- 900 a year: six in each warehouse robot, in two places, all under M6 cap screws.
- Place one, two per robot: it keeps a pinion on a 19 mm motor shaft. The screw goes into the shaft's end. The pinion's end face is a ring from 19 to 30 mm and stands 0.5 mm beyond the shaft. A key takes the torque, so the screw only holds the pinion endwise. The part must not stand out beyond the pinion's 30 mm.
- Place two, four per robot: it lies over slots 6.6 wide and 18 long in a steel plate. The screws are loosened and moved along the slots to tension a belt, then tightened.
- Grease in the first place, dry indoor air in the second.

A standard M6 washer is 12 mm across and would drop into the pinion's 19 mm bore. At 26 mm, 25.4 inside its broken edge, this one rests on a ring 3.2 mm wide and stays inside the pinion's 30. Over a slot it has 9.4 mm of plate on each side, so the screw's head can't sink in when the joint is retightened.

It has to bridge from the screw's head to that ring, so it is 3 mm thick. In bending this is 3.5 times as strong as the usual 1.6 mm.

One size for both places makes one batch worth turning: C45 bar, drilled 6.6, parted off, faced and blackened. The outer edges are broken by 0.3 mm, so they don't cut fingers or score the plate.

The model, in build123d:

```python
"""Heavy washer."""

from build123d import *

CLEAR = {3: 3.4, 4: 4.5, 5: 5.5, 6: 6.6, 8: 9}


def spun(section):
    """A solid of revolution about Z from its half section (radius, z)."""
    return Solid.revolve(Face(Wire.make_polygon([(r, 0, z) for r, z in section])), 360, Axis.Z)


def ring(inner, outer, length, edge=0.3):
    """The half section of a ring with broken outer edges."""
    return [(inner / 2, 0), (outer / 2 - edge, 0), (outer / 2, edge), (outer / 2, length - edge), (outer / 2 - edge, length), (inner / 2, length)]


HEAVY_WASHER = ring(CLEAR[6], 26, 3)

with BuildPart() as washer:
    add(spun(HEAVY_WASHER))

result = washer.part
```
